Close the connector box of a robot base, and carry its sockets and two circuit boards. Datum: centre of the box opening, seen from outside, x right, y up the drawing.

- Box: face 330×220, opening 280×166; M6 threads at x ±152, y ±32, and at x 0, ±76, ±152, y ±95. A rubber gasket lies between.
- Power socket at (−112, 0): body 34×107, M4 at ±16, ±65.
- Signal socket at (−60, −45): Ø24, M4 at ±14, ±14.
- M16 air fitting at (−56, 24).
- Brake board centred at (48, −52): pressed standoffs, Ø4.2, at x 0, ±75, y ±21. From its centre, six finger buttons at x ±16, ±38, ±60, y 12; a lamp at x 0, y 12.
- Measuring board centred at (48, 30): same standoffs at ±75, ±43.

Plugs are pulled by hand. The box must reach IP67. 40 a year.

Everything mounts on one flat plate, so a laser-cut sheet does the job: the outline and all large openings come in one cut, with no tool to pay for.

I choose 4 mm of S235. That gives the M4 threads nearly six turns, so the sockets need no nuts inside, and it keeps the plate stiff between gasket screws that stand up to 76 mm apart.

The plate is 326 by 214 mm with 8 mm corners. It stays within the box's face and leaves 11 to 12 mm outside the screw centres for the gasket.

The power socket's window is 35 by 108 mm, half a millimetre of play a side. The button holes are Ø18 for a fingertip; at 22 mm pitch, 4 mm of steel remains between them. A membrane glued over them will keep water out. The standoff holes are drilled after cutting, as a press fit needs a truer hole than the laser leaves. All ten go through to the wet side, and the membrane covers only one, so a dry press fit would not give IP67: I have the standoffs pressed in with retaining compound, and their screws and the sockets' M4 screws set in sealing thread locker, of medium strength so that they can be undone. Whoever changes a board or a socket must set its screws in fresh locker. Paint protects the plate from washing water. With the rubber gasket it also leaves the plate no sure path to earth, though it carries a 480 V socket and is touched by hand. So an M6 stud, 16 mm long, is welded on the inside at (−60, 60), clear of sockets, air fitting and boards; a weld needs no hole that could leak. The stud and a Ø16 spot round its foot are masked before painting. It earths the plate only once it is wired: I ask the harness's designer for a 4 mm² wire from it to the protective earth at the power socket.

The model, in CadQuery:

```python
"""Connector plate."""

import cadquery as cq

CLEAR = {3: 3.4, 4: 4.5, 5: 5.5, 6: 6.6, 8: 9, 10: 11, 12: 13.5, 14: 15.5, 16: 17.5, 20: 22, 24: 25}
CENTRE = [(0, 0)]


def grid(xs, ys):
    return [(x, y) for x in xs for y in ys]


def both(size):
    return -size, size


BOX_SCREWS = grid(both(152), both(32)) + grid(range(-152, 153, 76), both(95))
PANEL = (326, 214, 4)
POWER_SOCKET = dict(at=(-112, 0), window=(35, 108), screws=grid(both(16), both(65)))  # heavy-duty connector, size 24B
SIGNAL_SOCKET = dict(at=(-60, -45), d=24, screws=grid(both(14), both(14)))
AIR_PORT = (-56, 24)
EARTH_STUD = dict(at=(-60, 60), d=6, length=16)  # M6, welded on inside; it and a spot of 16 round its foot stay free of paint
BRAKE_BOARD = dict(at=(48, -52), holes=grid((-75, 0, 75), both(21)))
MEASURING_BOARD = dict(at=(48, 30), holes=grid(both(75), both(43)))
BUTTONS, LAMP = [(x, 12) for x in (-60, -38, -16, 16, 38, 60)], (0, 12)


def discs(d, points=CENTRE, at=(0, 0)):
    """Round cutters through the panel, at points about a centre."""
    return cq.Workplane("XY", origin=(*at, 0)).pushPoints(points).circle(d / 2).extrude(PANEL[2])


window = (
    cq.Workplane("XY", origin=(*POWER_SOCKET["at"], 0))
    .rect(*POWER_SOCKET["window"])
    .extrude(PANEL[2])
    .edges("|Z")
    .fillet(2)
)

plate = (
    cq.Workplane("XY")
    .box(*PANEL, centered=(True, True, False))
    .edges("|Z")
    .fillet(8)
    .cut(discs(CLEAR[6], BOX_SCREWS))
    .cut(window)
    .cut(discs(SIGNAL_SOCKET["d"] + 0.5, at=SIGNAL_SOCKET["at"]))
    .cut(discs(16.5, at=AIR_PORT))
    .cut(discs(18, BUTTONS, BRAKE_BOARD["at"]))
    .cut(discs(5, [LAMP], BRAKE_BOARD["at"]))
)

# All run through to the wet side: standoffs are pressed in with retaining compound, and all screws set in sealing thread locker
for socket in (POWER_SOCKET, SIGNAL_SOCKET):
    plate = plate.cut(discs(4, socket["screws"], socket["at"]))
for board in (BRAKE_BOARD, MEASURING_BOARD):
    plate = plate.cut(discs(4.2, board["holes"], board["at"]))

stud = (
    cq.Workplane("XY", origin=(*EARTH_STUD["at"], 0))
    .circle(EARTH_STUD["d"] / 2)
    .extrude(-EARTH_STUD["length"])
)

result = plate.union(stud)
```
